Along the bottom of each side of a patrol robot, the thin cover panel needs a firm backing that ties it to the frame; 120 are needed a year. It must come off with hand tools, since a wheel leaves through the same opening, which is 959 mm wide at the bottom. Lengthwise positions are from the opening's middle. The panel is 2 mm aluminium, held here by M4 screws 192 mm to each side, 12.5 mm above its lower edge. Behind, a steel lip runs parallel to the panel, 12 mm in from the panel's outside, with M6 threads 62 mm to each side, at the same height as the M4 screws. The panel must lie flat, so nothing may stand out under it. A knee or boot may push with 200 N at a panel screw. Spray and grit reach it from below.

The gap between panel and lip is 10 mm, so a 25 × 10 flat bar of 6061-T6 fills it as bought. It is sawn to 940 mm, which leaves about 9 mm at each end of the opening. Its lower edge is level with the panel's.

The M6 screws are countersunk, so the panel lies flat over them. The panel's M4 screws go into threads tapped straight through the bar: 10 mm of aluminium holds them without nuts.

The weakest section is at a countersunk hole, 130 mm inboard of the panel's screw. A 200 N push there gives 200 × 130 / 256 mm³ = 102 MPa, well below the alloy's yield of some 240. The bar resists corrosion bare, which suits a part that is taken off and handled at each wheel change.

CAD program (CadQuery, mm):

```python
"""Side sill. Backs the panel's lower edge and ties it to the frame; it comes off for a wheel.
x = 0 is the opening's middle, y = 0 is 12.5 above the panel's lower edge, and z = 0 is the panel's back, with z outward."""

import cadquery as cq

SIDES = (1, -1)  # toward each end of the bar
CLEAR = {3: 3.4, 4: 4.5, 5: 5.5, 6: 6.6, 8: 9, 10: 11}  # clearance holes
SUNK_HEAD = 2.24
SILL_SCREW_Y = 192
SIDE_SILL, SIDE_SILL_SCREW_Y = (940, 25, 10), 62
SILL_TAPS, SILL_HOLES = [(s * SILL_SCREW_Y, 0, 4) for s in SIDES], [(s * SIDE_SILL_SCREW_Y, 0, CLEAR[6]) for s in SIDES]

sill = (
    cq.Workplane("XY")
    .rect(*SIDE_SILL[:2])
    .extrude(-SIDE_SILL[2])
    .pushPoints([h[:2] for h in SILL_TAPS])
    .hole(4)
    .pushPoints([h[:2] for h in SILL_HOLES])
    .cskHole(CLEAR[6], 2 * SUNK_HEAD * 3, 90)
)

result = sill
```
